- Holds the meal in a delivery robot: 10 kg, in a bag of 270 x 200 mm, 260 high, put in from above.
- Datum: the deck it stands on; heights in mm above that.
- Space: 357 long between two upright walls and 284 wide. Near the top it passes an opening of 344 x 266 with corner radius 35, centred across; its rear edge lies 3 behind the rear wall's face.
- The lid's two hinge arms lie beside the rim over the front 105 of the space, from height 303.5 up, with 263 between them.
- The deck's long edges turn up, 14.5 high, with 253 between them. Four screw heads, 2.2 high, stand on the deck, 14 from the end walls and 115 either side of the centre line.
- The lid's soft seal presses on its rim with about 16 N in all. The seal expects the rim at 310.5 and follows 3 mm of error.
- It is held to the rear wall by M4 threads at height 293.5, 60 either side of the centre line, and must come out for cleaning and repairs.
- Two screw heads, 1.65 proud, stand on that wall 23 to the robot's left of the centre line, at heights 231.5 and 261.5. They hold the lid's latch, and are set up to 1.5 higher or lower with it.
- Spilt food and drink, rain on the open rim, -10 to 40 °C.
- 100 a year.

The tub should be light, without seams where food collects, and forgiving to a dropped bag. It is moulded in foam, in one piece, parted at the rim. Bent sheet would need sealed corners.

Outside it measures 338 x 260 mm at the top, which leaves 3 mm all round in the opening. Beside the hinge arms only 1.5 mm remain. They swing away with the open lid, so the tub is centred in the opening before its screws are tightened. At the foot, the taper leaves 1.7 mm to the deck's turned-up edges, and the 16 mm rounding passes over the rear screw heads. The walls are 12 mm thick and taper by 1° for release. At the floor, 303 x 225 mm remain inside, so the bag goes in with over 12 mm on each side. The depth is 298 mm. The 12 mm rim gives the seal a broad face, and rounded corners wipe clean.

Ten kilograms spread over the floor press with only about 1.4 kPa.

Two 10 mm holes take the M4 screws with large washers. They give 3 mm of play, enough for moulding tolerance. Two shallow drilled recesses, with their edges 2 mm in from the rim's face, clear the screw heads, so the rim lies against the wall. They are 10 mm wide and the heads 5.7 mm, which leaves 2.15 mm above and below for the 1.5 mm that the latch is set by.

The part in CadQuery (millimetres):

```python
"""Tub."""

import math
import cadquery as cq

SIDES = (-1, 1)
THIN = 1.5
DECK_Z = 233
TUB_L = 338
TUB_W = 260
TUB_TOP = 545
TUB_WALL = 12
TUB_CORNER_R = 32
TUB_DRAFT = 1
TUB_H = TUB_TOP - DECK_Z - THIN
TUB_SCREWS = [(side * 60, 528) for side in SIDES]
TUB_HOLE = 10
TUB_RELIEF = 2
SERVO_HOLES = [(-23, 466), (-23, 496)]


def slope(angle):
    return math.tan(math.radians(angle))


TUB_HOLES, TUB_RELIEFS = ([(y, z - DECK_Z - THIN) for y, z in spots] for spots in (TUB_SCREWS, SERVO_HOLES))


def tub_plan(depth, z=0):
    plan = cq.Sketch().rect(TUB_L - 2 * depth, TUB_W - 2 * depth).vertices().fillet(TUB_CORNER_R - depth)
    return plan.moved(cq.Location((0, 0, z)))


def tub_body(depth):
    return (
        cq.Workplane("XY")
        .placeSketch(tub_plan(depth + (TUB_H - depth) * slope(TUB_DRAFT), depth), tub_plan(depth, TUB_H))
        .loft(ruled=True)
        .faces("<Z")
        .edges()
        .fillet(TUB_WALL + 4 - depth)
    )


tub = tub_body(0).cut(tub_body(TUB_WALL))

screw_holes = (
    cq.Workplane("YZ", origin=(TUB_L / 2, 0, 0))
    .pushPoints(TUB_HOLES)
    .circle(TUB_HOLE / 2)
    .extrude(-2 * TUB_WALL)
)
tub = tub.cut(screw_holes)

# A blind drilled hole, down along -X
relief = (
    cq.Workplane("XY")
    .polyline([(0, 0), (0, TUB_HOLE / 2), (-TUB_RELIEF, TUB_HOLE / 2), (-TUB_RELIEF - 0.3 * TUB_HOLE, 0)])
    .close()
    .revolve(360, (0, 0), (1, 0))
)
for y, z in TUB_RELIEFS:  # over the latch's screws
    tub = tub.cut(relief.translate((TUB_L / 2, y, z)))

result = tub
```
